- One hinge point of a drone's control surface; four carry each surface, and there are four surfaces.
- Datum: the hinge axis, a 3 mm steel pin fixed in the surface.
- The lug is held by a 3 mm plywood web whose rear face lies 11 mm ahead of the axis. It may pass through the web and reach up to 5.5 mm ahead of that rear face.
- The surface's nose is round, of 5.8 mm radius at the smallest, and turns 25° each way round the lug.
- The notch in the surface is 2.6 mm wide at the tightest places.
- Load: 68 N along the chord when a servo stalls.
- Rain and dust; no greasing.
- 640 a year.

At 640 a year a flat lug nested on sheet is the cheap answer. I cut it by laser from 2 mm 6061-T6 and anodise it. In the 2.6 mm notch that leaves 0.3 mm each side.

- **Eye of 3.8 mm radius**, which stays inside the smallest surface's 5.8 mm nose. The hole is drilled and reamed to 3.1 mm after cutting, because a laser-cut edge is too rough for a pin to turn in.
- **Strength:** 68 N over the eye's two walls of 2.25 x 2 mm is 7.6 MPa, and the pin bears with 68 / (3 x 2) = 11 MPa.
- **Neck 6.4 mm high**, ending in shoulders that stop on the web with 0.1 mm of glue. They set the distance to the hinge axis and take the push.
- **Tang 4 mm high and 5 mm long**, bonded through the web to take the pull.

The part in FreeCAD (millimetres):

```python
"""Hinge lug. Its tang is bonded through the rear web"""

import math

import FreeCAD as App
import Part
from FreeCAD import Vector

GLUE = 0.1  # bond line
LUG_T = 2
HINGE_PIN = 3
WEB_AHEAD = 11
TANG = 5

x = -LUG_T / 2
r = 3.8
web = 6.4 / 2
tang = 4 / 2
y_web = -WEB_AHEAD + GLUE
y_tang = y_web - TANG
y_arc = -math.sqrt(r**2 - web**2)

outline = Part.makePolygon([
    Vector(x, y_arc, web),
    Vector(x, y_web, web),
    Vector(x, y_web, tang),
    Vector(x, y_tang, tang),
    Vector(x, y_tang, -tang),
    Vector(x, y_web, -tang),
    Vector(x, y_web, -web),
    Vector(x, y_arc, -web),
])
nose = Part.Arc(Vector(x, y_arc, -web), Vector(x, r, 0), Vector(x, y_arc, web)).toShape()
profile = Part.Face(Part.Wire(outline.Edges + [nose]))
lug = profile.extrude(Vector(LUG_T, 0, 0))

pin_hole = Part.makeCylinder(HINGE_PIN / 2 + 0.05, LUG_T + 2, Vector(x - 1, 0, 0), Vector(1, 0, 0))

result = lug.cut(pin_hole)
Part.show(result)
```
